Four of these parts press plastic trims in a robot station, each pushed down by its own spring. Heights are from the underside of the holder.

- Guide: bronze bush, from 21 mm below to 9.5 mm above. Its bore is 7 mm, and 6.98 mm where the holder grips it, from 1 to 8 mm above.
- Spring: 10.4 mm inside, 12.4 mm outside, held between the holder's underside and the part. It must be 34 mm long at rest, where it gives about 5 N.
- Tip: 58 mm below at rest, narrow, and drawn over ABS at 200 mm/s with 7 N without scratching.
- Stroke: the part gives way upward by 10 mm, then stops. It must not fall out downward.
- Duty: about 860,000 strokes a year, in a dry hall where bare hands touch it.
- 400 a year.

Everything is round, so the pin is turned, and only its sliding stem is ground. Stainless steel 420, hardened to about 50 HRC before grinding, runs on the bronze bush and bears the touch of hands.

The stem is 6.94 mm, which leaves 0.04 mm where the holder grips the bush and 0.06 mm in the free sleeve below. From the sleeve's lower end to the top of the grip is 29 mm, and that lets the tip wander by about 0.09 mm to either side. A 10 mm body begins 31 mm below the holder and meets the bush after exactly 10 mm. A grinding wheel can't leave a sharp corner between stem and body: its radius would catch the bush's edge first, and one of 0.3 mm could stop the pin up to 0.3 mm early. So the stem has a relief groove at that corner, 2 mm wide and 0.2 mm deep, turned before hardening. The groove's own corner has a radius of 0.2 mm, which ends level with the stem's surface and so clears the bush. The same body centres the spring, which sits on a 13 mm collar at 34 mm.

Below the collar an 8 mm nose tapers over its last 14 mm to a 3 mm tip, rounded with a radius of 1.5 mm so that it slides without digging in. After hardening, the tip is polished to Ra 0.2, as tool marks or scale would scratch the ABS.

At the top, a 5 mm groove level with the bush's upper face takes an E-clip, which keeps the pin from dropping out. A chamfer leads the stem into the bush.

CAD program (FreeCAD, mm):

```python
"""Press pin."""

import math
import FreeCAD as App
import Part
from FreeCAD import Vector

LEAD_IN = 0.5
HOLDER_T = 8
BUSH_LIP, BUSH_REACH = 1.5, 21  # its sleeve reaches down inside the spring
PIN_STEM, PIN_BODY, PIN_NOSE, PIN_COLLAR = 6.94, 10, 8, 13
PIN_TRAVEL, PIN_SEAT, PIN_LENGTH = 10, 34, 58
PIN_TIP, PIN_CONE = 3, 14
PIN_GROOVE, PIN_RELIEF = (5, 0.75), (2, 0.2)


def outline(points, rounds=()):
    """A closed face in the XZ plane from (radius, z) points. rounds: (radius, corner) pairs, not for the last point."""
    radii = {corner: radius for radius, corner in rounds}
    corners = [Vector(r, 0, z) for r, z in points]
    edges = []
    last = corners[-1]
    for i, corner in enumerate(corners):
        radius = radii.get(points[i])
        if radius is None:
            edges.append(Part.LineSegment(last, corner).toShape())
            last = corner
            continue
        a = (corners[i - 1] - corner).normalize()
        b = (corners[(i + 1) % len(corners)] - corner).normalize()
        half = a.getAngle(b) / 2
        start = corner + a * (radius / math.tan(half))
        end = corner + b * (radius / math.tan(half))
        middle = corner + (a + b).normalize() * (radius / math.sin(half) - radius)
        edges.append(Part.LineSegment(last, start).toShape())
        edges.append(Part.Arc(start, middle, end).toShape())
        last = end
    return Part.Face(Part.Wire(edges))


def turned(points, rounds=()):
    """Revolves (radius, z) points about z."""
    return outline(points, rounds).revolve(Vector(0, 0, 0), Vector(0, 0, 1), 360)


stem, body, nose, collar, clip = PIN_STEM / 2, PIN_BODY / 2, PIN_NOSE / 2, PIN_COLLAR / 2, HOLDER_T + BUSH_LIP
(groove, width), tip, shoulder = PIN_GROOVE, (PIN_TIP / 2, -PIN_LENGTH), -BUSH_REACH - PIN_TRAVEL
runout, root = shoulder + PIN_RELIEF[0], (stem - PIN_RELIEF[1], shoulder)  # the grinding wheel runs out here, so that the body's face meets the bush

result = turned([
    (0, -PIN_LENGTH), tip, (nose, PIN_CONE - PIN_LENGTH), (nose, -PIN_SEAT - 3), (collar, -PIN_SEAT - 3), (collar, -PIN_SEAT),
    (body, -PIN_SEAT), (body, shoulder), root, (root[0], runout), (stem, runout), (stem, clip),
    (groove / 2, clip), (groove / 2, clip + width), (stem, clip + width),
    (stem, clip + 2.5), (stem - LEAD_IN, clip + 3), (0, clip + 3),
], [(PIN_TIP / 2, tip), (PIN_RELIEF[1], root)])
Part.show(result)
```
